A wheelchair's seat tilts on two pins, one on each side. Each pin is fixed to a steel tower and the seat's hub turns on it.

- Hub: two PTFE-lined bushes of 15 mm bore, 29.2 mm over their flanges.
- On the right side, two thrust washers, 2.5 mm thick, locate the seat, with 0.5 to 1 mm of running play in all. The left hub floats; both sides use the same part.
- An M10 bolt, entering from outside with a large washer, screws into the tower and clamps the pin with about 20 kN. The seat must not be pinched.
- Load: 2,400 N at mid-length, in any direction, including bumps and the pull of the tilt actuator.
- The seat is lowered into place first; the pin goes in from the side.
- Outdoor use, no greasing. 800 a year.

The bolt must be tight while the seat stays free, so the pin is a hollow sleeve that takes the clamp force itself. Its length follows from the stack: 29.2 + 5 + 0.8 mm of play = 35 mm.

The outside is 14.95 mm, a running fit in the bushes. A 10.2 mm bore passes the M10 bolt and keeps the pin central.

Clamping puts 20 kN on 78 mm² at the chamfered ends, or 256 MPa. The load, 17.5 mm from the tower, adds 42 N·m and 193 MPa of bending. The clamp stress is the larger, so the joint does not open. The sum, about 449 MPa, calls for a strong bar, and I choose cold-drawn C45, which yields at about 500 MPa in this size.

It is turned from bar, which gives a round running surface and square ends in one setting. Edges of 0.2 mm protect the bushes as the pin slides in. Zinc plating is too soft here: the dry bushes would wear through it, and the bare steel would rust. The outside therefore gets 0.025 mm of hard chrome, polished, and the 14.95 mm is measured over it.

CAD program (OpenSCAD, mm):

```openscad
// Pivot journal.

$fn = 96;

JOURNAL_L = 35;
PIVOT_D = 15;
JOURNAL_D = PIVOT_D - 0.05;
JOURNAL_BORE = 10.2;
JOURNAL_EDGE = 0.2;

module ring(outside, bore, length, edge = 0) {
    r = outside / 2;
    b = bore / 2;
    rotate_extrude()
        polygon(edge > 0
            ? [[b + edge, 0], [r - edge, 0], [r, edge], [r, length - edge],
               [r - edge, length], [b + edge, length], [b, length - edge], [b, edge]]
            : [[b, 0], [r, 0], [r, length], [b, length]]);
}

ring(JOURNAL_D, JOURNAL_BORE, JOURNAL_L, JOURNAL_EDGE);
```
